The pump and cylinder of a workshop floor jack lie between two steel side plates, open at the top. This part keeps dropped tools, grit and water off them.

- The plates' outer faces are 168 mm apart. Their top edges are straight and parallel.
- Measured along those edges from the rear corner, a swinging handle fork comes to 50 mm and the rear of the lifting arm to 905 mm. Stay between them.
- A cross member lies 2 mm below the edges from 842 to 892 mm.
- The outer faces are free for at least 40 mm down.
- It must come off by hand for topping up the oil, and stay on when the jack is rolled over rough floors.
- It carries no load. The floor is wet and salted in winter.
- Quantity: 600 a year.

A lid that comes off by hand shouldn't need screws, so this one grips the plates by its own spring. It is a shallow channel of 0.8 mm galvanised sheet, laser cut and bent. The zinc stands up to salt and water without paint.

Inside, the top is 170 mm wide, 1 mm clear of each plate. The 21 mm flanges lean inward and touch the plates at their lower edges. They are bent 4° further than drawn, to 97.5°, so that they grip once they are over the plates. But plain flanges bent like this can't be pushed on. Before the cover is sprung open their lower edges are 164.5 mm apart, so they land on top of the plates, 1.7 mm inside each outer face, and nothing spreads them. Once on, they lie tight against the plates and give fingers no hold. So each flange has an 8 mm lip along its lower edge, turned out 30° from the flange. The lip's edge starts 1.3 mm outside the plate's face, guides the flange over it, and reaches 28 mm down, within the free 40 mm. With the cover on, it stands about 3.5 mm off the plate, for fingertips to pull at. The grip is still to be tried on a rolling jack.

It is 824 mm long and sits from 58 to 882 mm along the edge, clear of fork and arm. The lips' corners are rounded to 2 mm for the hands that pull it off.

The part in OpenSCAD (millimetres):

```openscad
/*
Cover. Its flanges lean in, and spring onto the side plates; lips turned out below guide them on.

Drawn about as it sits, with the flanges' lower edges 0.3 mm into each plate; the flanges are bent 4° further, to 97.5°.
x runs forward from the cover's rear end, 58 mm from the plates' rear corner; z = 0 is the plates' top edge.
*/

$fn = 96;

SIDE_T = 10;
INSIDE = 74;
OUTSIDE = INSIDE + SIDE_T;
COVER_T = 0.8;
COVER_L = 824;
COVER_H = 21;
COVER_Y = OUTSIDE + 1;
COVER_BEND = 93.5;
LIP_L = 8;
LIP_TURN = 30;  // out from the flange
LIP_R = 2;
eps = 0.01;

function polar(radius, angle) = radius * [cos(angle), sin(angle)];

function bend_radius(t) = round(1.25 * t);

function unit(v) = v / norm(v);

function flip(p) = [-p.x, p.y];

// points of the arc that rounds corner p, between its neighbours a and b
function arc(a, p, b, r) =
    let (
        u = unit(a - p),
        v = unit(b - p),
        half = acos(u * v) / 2,
        out = -unit(u + v),
        along = unit(v - u),
        centre = p - out * r / sin(half),
        sweep = 90 - half,
        steps = ceil($fn * sweep / 180)
    )
    [for (i = [0:steps])
        let (t = sweep * (2 * i / steps - 1))
        centre + r * (out * cos(t) + along * sin(t))];

// polygon from [point, radius] pairs
module rounded_polygon(corners) {
    n = len(corners);
    polygon([
        for (i = [0:n - 1])
            let (p = corners[i][0], r = corners[i][1])
            each r == 0 ? [p] : arc(corners[(i + n - 1) % n][0], p, corners[(i + 1) % n][0], r)
    ]);
}

foot = [COVER_Y, 0] + polar(COVER_H, -COVER_BEND);  // the flange's lower edge, where the lip turns out
foot_outer = foot + polar(COVER_T / cos(LIP_TURN / 2), 90 + LIP_TURN / 2 - COVER_BEND);
lip = foot + polar(LIP_L, LIP_TURN - COVER_BEND);
lip_outer = lip + polar(COVER_T, 90 + LIP_TURN - COVER_BEND);
corner_y = COVER_Y + COVER_T * tan(COVER_BEND / 2);

// bends, inside and outside
r_in = bend_radius(COVER_T);
r_out = r_in + COVER_T;

module profile() {
    rounded_polygon([
        [flip(lip), 0],
        [flip(foot), r_out],
        [[-COVER_Y, 0], r_in],
        [[COVER_Y, 0], r_in],
        [foot, r_out],
        [lip, 0],
        [lip_outer, 0],
        [foot_outer, r_in],
        [[corner_y, COVER_T], r_out],
        [[-corner_y, COVER_T], r_out],
        [flip(foot_outer), r_in],
        [flip(lip_outer), 0]
    ]);
}

// waste outside the rounded corner of a lip, at the rear end
module lip_corner() {
    translate([0, lip.x, lip.y])
        rotate([LIP_TURN - COVER_BEND, 0, 0])
            translate([0, 0, -eps])
                linear_extrude(COVER_T + 2 * eps)
                    difference() {
                        translate([-eps, -LIP_R]) square(LIP_R + eps);
                        translate([LIP_R, -LIP_R]) circle(LIP_R);
                    }
}

module cover() {
    difference() {
        rotate([90, 0, 90])
            linear_extrude(COVER_L)
                profile();
        // corners of the lips
        for (end = [0, 1], side = [0, 1])
            translate([end * COVER_L, 0, 0])
                mirror([end, 0, 0])
                    mirror([0, side, 0])
                        lip_corner();
    }
}

cover();
```
